- A soft strip in the lower hot bar of a pouch sealer. It evens the pressure along the seam and over the cell's metal tabs.
- Above it: a flat brass land, 5 mm wide and 200 long, centred on the strip. Stops hold the bare land 0.1 mm above the strip's top.
- Between them: two films of 0.11 mm, or up to 0.5 mm in all at the tabs.
- Below it: a brass bar with a flat 9 mm wide. A groove can be cut there to suit the strip, up to 3 mm deep, with at least 1 mm of brass left on each side.
- The film must be pressed by the strip, not by the brass beside it.
- Pressure: up to 1 MPa under the land, for 3 to 6 s a seal, at up to 200 °C.
- It wears. Operators change it without tools or glue.
- 100 a year for new machines, and spares on top.

Heat and softness together point to silicone, here a heat-stabilised grade of 60 Shore A. The section is the same all along, so it is extruded and cut to 200 mm. That also makes spares simple.

- **Top:** 6 mm wide, so the 5 mm land has 0.5 mm to spare on each side and never presses on an edge.
- **Height above the brass:** 1 mm. The thickest stack, 0.5 mm, pushes the strip down by 0.4 once the stops meet, so the film stays clear of the brass.
- **Foot:** a dovetail 2 mm deep that widens from 6 to 7 mm. The rubber gives enough to be thumbed in, then spreads under the groove's lips, so it needs no glue. At 7 mm it leaves the 1 mm of brass asked for on each side.

The section is symmetrical, so the strip can go in either way round.

The part in OpenSCAD (millimetres):

```openscad
// Cushion. Evens out the pressure along the seam and over the cell's tabs; a wearing part, thumbed into its groove.
// Drawn upside down: the top that presses the film is z = 0, and the foot ends at z = 3. The land above it spans y = 0 to 5.

$fn = 96;

BAR_L = 200;
LAND = 5;
CUSHION_W = 6;
CUSHION_PROUD = 1;
// the foot, which fills the groove in the brass
DOVETAIL_DEPTH = 2;
DOVETAIL_ANGLE = 76;
DOVETAIL_W = CUSHION_W + 2 * DOVETAIL_DEPTH / tan(DOVETAIL_ANGLE);

module cushion_section() {
    translate([LAND / 2, 0])
        polygon([
            [CUSHION_W / 2, 0],
            [CUSHION_W / 2, CUSHION_PROUD],
            [DOVETAIL_W / 2, CUSHION_PROUD + DOVETAIL_DEPTH],
            [-DOVETAIL_W / 2, CUSHION_PROUD + DOVETAIL_DEPTH],
            [-CUSHION_W / 2, CUSHION_PROUD],
            [-CUSHION_W / 2, 0]
        ]);
}

translate([-BAR_L / 2, 0, 0])
    rotate([90, 0, 90])
        linear_extrude(height = BAR_L)
            cushion_section();
```
